Three propeller blades are held against the flat face of a drone's rotor hub, and this part presses on their other side. From the rotor's axis, in mm, each blade root is 24 wide and runs from radius 15 to 45, with M4 screws at radii 23 and 37 that thread into the hub; the hub's own four M3 screws, with heads of 5.7, sit on a 20 circle and must stay within reach. Each blade lifts 33 N at a radius of about 230, the hub takes the outward pull, and the rotor turns at up to 4,200 rpm in open air. Make 160 a year, in good balance.

The plate spreads the screws' pull over the blade roots. It needs only clearance holes, so one laser cut from 6061 sheet makes it, and three equal arms from a single cut keep it in balance.

- A blade's lift tries to lever its root off the hub about the hub's edge at radius 44. If the inner screw alone held it, that would be 33 × 186/21, about 290 N, which a 2 mm plate spreads well enough.
- The arms are 18 mm wide, 3 mm inside each edge of the root, and end at radius 44. That leaves 4.7 mm of metal beyond the outer hole.
- A 28 mm opening in the middle clears the heads of the hub's screws by just over 1 mm.
- Corners are rounded to 5.5 mm where arms and ring meet, as the load there changes with every turn.
- Tumbling takes off the burrs, and anodising protects it outdoors.

CAD program (build123d, mm):

```python
"""Clamp plate."""

import math
from build123d import *

PROP_PCD = 20
BLADES = 3
CLAMP = 2
ARM_W = 24
ARM_R = 44
BLADE_HOLES = (23, 37)
M4 = 4.5


def polar(radius, count, start=0):
    return [(radius * math.cos(a), radius * math.sin(a)) for a in (math.radians(start + 360 * k / count) for k in range(count))]


def blade_screws():
    return [at for r in BLADE_HOLES for at in polar(r, BLADES)]


thickness = CLAMP
bore = PROP_PCD + 8
blade_hole = M4

with BuildPart() as spider:
    with BuildSketch() as star:
        with PolarLocations(ARM_R / 2, BLADES):
            Rectangle(ARM_R, ARM_W - 6)
        Circle(19)
        fillet(star.vertices(), 5.5)
    extrude(amount=thickness)
    Hole(bore / 2)
    with Locations(*blade_screws()):
        Hole(blade_hole / 2)

result = spider.part
```
